Guide wheels run along the side of a module frame and keep a gantry robot from sliding down the slope. We need the core of the wheel; a polyurethane tread, 50 mm outside, is cast on it.

Measured from the shoulder of its stub axle: the journal is 10 mm across and a clip sits 24.1 mm from the shoulder. Between the two go two sealed 6000 bearings, 10 x 26 x 8, with a spacer 14 mm outside and 8 long between their inner rings.

The downhill pull on one wheel is about 95 N, square to its axle, and it comes in knocks where two frames meet. The wheel turns at walking pace, outdoors, in rain and coating mist. Make 120 a year.

Ninety-five newtons is light work for two 6000 bearings, so the hub's task is to hold them in line and stay put on them.

It is 24 mm wide, the length of bearings and spacer together, which leaves 0.1 mm before the clip. Each end has a seat 8 mm deep. The seats are 0.012 mm smaller than the bearing rings: a light press that keeps the rings from creeping. Between them a 22 mm bore leaves a shoulder 2 mm high for the outer rings and clears the 14 mm spacer.

A rim of 38 mm leaves 6 mm of aluminium over the bearings and 6 mm of tread to soften the knocks. The hub is turned from 6061 bar, its edges broken by 0.5 mm, and anodised with the seats masked.

CAD program (CadQuery, mm):

```python
"""Guide hub."""

import cadquery as cq

LEAD_IN = 0.5
SMALL_D = 26
SMALL_W = 8
ROLLER_W = 24
ROLLER_RIM = 38
SEAT_PRESS = 0.012

BORE = SMALL_D - 4
SEAT = SMALL_D - SEAT_PRESS

# a turned hub with broken edges; it takes a bearing from each side
result = (
    cq.Workplane("XY")
    .circle(ROLLER_RIM / 2)
    .circle(BORE / 2)
    .extrude(ROLLER_W)
    .cut(cq.Workplane("XY").circle(SEAT / 2).extrude(SMALL_W))
    .cut(cq.Workplane("XY", origin=(0, 0, ROLLER_W - SMALL_W)).circle(SEAT / 2).extrude(SMALL_W))
    .faces("<Z or >Z")
    .edges()
    .chamfer(LEAD_IN)
)
```
